The rotor core carries the flux and the cage of a two-pole induction motor that gives 1,000 W at 2,760 rpm, or 3.5 N m, in a household pump.

It goes on a non-magnetic stainless shaft with a 20.04 mm seat and must not slip. The stator around it has a 64.7 mm bore, is 100 mm long and has 24 slots with teeth 3.3 mm wide; keep an air gap of 0.35 mm.

The cage is die-cast straight into the core, with a ring at each end. Our only casting alloy conducts at 23% of copper, so the cage needs 18 bars of 45 mm² each. Melt must not escape into the air gap. Torque should stay even as the bars pass the stator's slots. We build 20,000 motors a year.

Steel and cage compete for the same 64 mm circle. The alloy conducts poorly, so the bars are large, and the slots are shaped to leave the steel as much as possible.

Each slot is a drop 10.25 mm deep that narrows inward. The teeth between are 4.3 mm wide along their length: 18 × 4.3 = 77 mm in all, close to the stator's 24 × 3.3 = 79 mm. The yoke is the tight spot. It has to pass 9 teeth × 2/π × 4.3 / 2 = 12.3 mm of tooth flux through 11.2 mm of steel, and the stainless shaft doesn't help. Deeper bars would narrow it further.

The core is a stack of 200 interlocked stampings in 0.5 mm M400-50A. A 0.55 mm bridge closes each slot and keeps the melt in. It is just wider than the sheet is thick, so it can still be punched.

The slots twist by 15 degrees over the length, one stator slot, which evens the torque. The 20 mm bore is a press fit on the shaft.

CAD program (CadQuery, mm):

```python
"""Rotor core."""

import cadquery as cq

ROTOR_R = 32
CORE_L = 100
SLOTS = 24
BARS = 18
BAR_R = ROTOR_R - 0.55
BAR_FOOT = 21.2
SKEW = 360 / SLOTS
BODY_D = 20


def make_ring(bore, outside, height):
    return cq.Workplane("XY").circle(outside / 2).circle(bore / 2).extrude(height)


def rotor_bar():
    """Drop-shaped, and skewed by one stator slot."""
    section = (
        cq.Sketch()
        .polygon([(BAR_FOOT, -1.55), (BAR_R, -3.35), (BAR_R, 3.35), (BAR_FOOT, 1.55), (BAR_FOOT, -1.55)])
        .vertices("<X")
        .fillet(1.8)
        .reset()
        .vertices(">X")
        .fillet(2.7)
        .reset()
    )
    return cq.Workplane("XY").placeSketch(section).twistExtrude(CORE_L, SKEW)


core = make_ring(BODY_D, 2 * ROTOR_R, CORE_L)
bar = rotor_bar()
for i in range(BARS):
    core = core.cut(bar.rotate((0, 0, 0), (0, 0, 1), i * 360 / BARS))

result = core
```
